An air motor's crankcase holds semi-fluid grease and needs a lid at the back, 600 a year. Measured from the seat, the lid locates in a 74 mm bore, 2 mm deep, and closes a crankcase whose chamfered mouth is 51 mm across. Three tapped M4 holes lie on a 62 mm circle, 120° apart. The crank's end stays 12 mm ahead of the seat.

Air that leaks past the pistons must escape through a G1/8 breather plug, 6 mm long, on the centre line. Its hole is also where grease goes in. The pressure inside stays close to atmospheric. Nothing on the lid may stand more than 8 mm behind the housing's rear face, and the motor works in damp sheds.

With almost no pressure to hold, thickness follows from the plug and the screws. A 7 mm disc takes the whole 6 mm breather flush and stands 5 mm behind the housing. Counterbores 4.2 mm deep sink the M4 heads and leave 2.8 mm under them.

It is turned from 6061-T6 bar to 73.94 mm, which leaves 0.06 mm of play in the register, then drilled and anodised.

The seal must lie inside the screws, or grease would creep out along their threads. A groove from 51.6 to 55.4 mm diameter holds a 52 x 1.5 O-ring. It just clears the mouth's 51 mm chamfer, and the screw holes begin at 57.5 mm. The groove is in the lid, so the ring goes on with it, held by a smear of grease.

The part in CadQuery (millimetres):

```python
"""Rear cover. z runs forward along the motor's shaft: the seat is at z = -45, and the lid's rear face at z = -52."""

import math

import cadquery as cq

BREAK = 0.3
CHAMFER = 0.5
LEAD_IN = 1
G18 = (9.728, 0.907, 8.8)
LENGTH, SHAFT_OUT = 132.5, 25.5
DRUM_L = 47
NOSE_L = 43
SPIGOT_L = 12
FRONT_Z = NOSE_L + SPIGOT_L
CYLINDERS, FIRST_CYLINDER = 3, 90
CYLINDER_ANGLES = [FIRST_CYLINDER + k * 360 / CYLINDERS for k in range(CYLINDERS)]
REGISTER_D, REGISTER_L = 74, 2
TIP_Z = FRONT_Z + SHAFT_OUT
CLEAR_D, COUNTERBORE_D, COUNTERBORE_L = 4.5, 7.5, 4.2
GLAND_W = 1.9
GLAND_DEPTH = 1.15
COVER_Z0, COVER_Z1 = TIP_Z - LENGTH, REGISTER_L - DRUM_L
COVER_PLAY, COVER_PCD = 0.06, 62
COVER_ORING = (52, 1.5)  # it keeps the grease in, and lies inside the screws
COVER_GLAND_D = sum(COVER_ORING)
COVER_ANGLES = [a + 180 for a in CYLINDER_ANGLES]

cover = (
    cq.Workplane("XY", origin=(0, 0, COVER_Z0))
    .circle((REGISTER_D - COVER_PLAY) / 2)
    .extrude(COVER_Z1 - COVER_Z0)
    .faces(">Z").edges().chamfer(CHAMFER)
    .faces("<Z").edges().chamfer(LEAD_IN)
    .faces(">Z").workplane(origin=(0, 0, COVER_Z1)).hole(G18[0])
    .edges("%CIRCLE").edges(cq.selectors.RadiusNthSelector(0)).chamfer(BREAK)
)

# O-ring groove round the crankcase's mouth
groove = (
    cq.Workplane("XY", origin=(0, 0, COVER_Z1))
    .circle((COVER_GLAND_D + GLAND_W) / 2)
    .circle((COVER_GLAND_D - GLAND_W) / 2)
    .extrude(-GLAND_DEPTH)
)
cover = cover.cut(groove)

# the rear face, with its z pointing to the rear and so its y downward
rear = cq.Plane(origin=(0, 0, COVER_Z0), xDir=(1, 0, 0), normal=(0, 0, -1))
screws = [
    (COVER_PCD / 2 * math.cos(math.radians(a)), -COVER_PCD / 2 * math.sin(math.radians(a)))
    for a in COVER_ANGLES
]
cover = (
    cover.copyWorkplane(cq.Workplane(rear))
    .pushPoints(screws)
    .cboreHole(CLEAR_D, COUNTERBORE_D, COUNTERBORE_L)
)

result = cover
```
